Design the arm that carries the moving contact of a 200 A DC breaker. Millimetres from its pivot, contacts closed: X toward the contact, Y away from the panel.

- 50,000 a year; 200 A continuously, and up to 25 kA while opening.
- At the pivot a 4 mm grooved pin, fixed in the arm, turns in a carrier whose slot narrows to 6.3.
- The contact tip, 8 long and 6 wide, has its back at Y −11 and its middle at X 44.
- A spring 5.8 wide presses with 54 N at X 22, Y −9.5.
- On opening, the carrier turns 4.5° before its stop, level at Y 1.5 between X −9 and −6.3, pushes the arm's tail down.
- Two braids, 4.5 thick, come up over the tail at 28°, lap the flanks by about 7.5 and end at (−8.5, −4.5).
- It swings 39° through notched steel plates, toward which the arc must run. The notches taper from 6 wide at X 52.5 to their end at X 55.

The carrier's slot limits the arm to 6 mm thick, so it gets its section from depth. It is about 10 mm deep along the current's way: 200 / (10 × 6) = 3.3 A/mm². A flat blank from 6 mm copper gives this without bends.

Under the spring the top edge lies at Y −9.5, so the arm dips to Y −19.5 there. It then climbs at 45° to the tip's seat. The spring acts at half the tip's distance, which leaves 54 × 22 / 44 = 27 N on the contacts.

The ledge on the tail is cut at 4.5°. After the carrier's free travel it meets the stop flat.

The nose stands 1.5 mm beyond the tip and rises 10 mm above its seat. It gives the arc a place to run to, away from the tip.

The pivot hole is drilled, since a 4 mm punch would be thinner than the copper it has to pierce.

The part in build123d (millimetres):

```python
"""Moving arm. About the carrier's pivot. The ledge on its tail meets the carrier when the tips part; its nose is the arc's horn."""

from build123d import *

def turn(point, angle):
    return Vector(point).rotate(Axis.Z, angle)


LEDGE = 24
TIP, TIP_X = (8, 6, 2.5), 36
CONTACT_Z = LEDGE + TIP[2]
ARM_T, ARM_TOP, ARM_BELLY, ARM_RISE, TAIL_STOP = 6, -9.5, -19.5, 26, 1.5
CARRIER_AT = Vector(-8, 40)
WIPE = 4.5
PIN_D = 4


def outline(corners, radius=0):
    """A face through corners (x, y) or (x, y, radius of this corner)."""
    with BuildSketch() as face:
        with BuildLine():
            FilletPolyline([c[:2] for c in corners], radius=[c[2] if c[2:] else radius for c in corners], close=True)
        make_face()
    return face.sketch


seat, x = CONTACT_Z + TIP[2] - CARRIER_AT.Y, TIP_X - CARRIER_AT.X
ledge = [tuple(turn((at, TAIL_STOP), WIPE))[:2] for at in (-5.5, -10.5)]
with BuildPart() as arm:
    with BuildSketch():
        add(outline([(5.5, 5.5, 5), (-4, 5.5, 3), (*ledge[0], 1), (*ledge[1], 1.5), (-16.5, -5.5, 2), (-13.5, -11.5, 3), (-4, ARM_BELLY, 6),
                     (ARM_RISE + 4, ARM_BELLY, 6), (ARM_RISE + 4 + seat - ARM_BELLY, seat, 1.5), (x + 5.5, seat, 1), (x + 6.5, -1, 3),
                     (ARM_RISE - 1 - ARM_TOP, -1, 6), (ARM_RISE, ARM_TOP, 2), (5.5, ARM_TOP, 3)]))
        Circle(PIN_D / 2, mode=Mode.SUBTRACT)  # drilled for an ISO 8742 grooved pin
    extrude(amount=ARM_T / 2, both=True)

result = arm.part
```
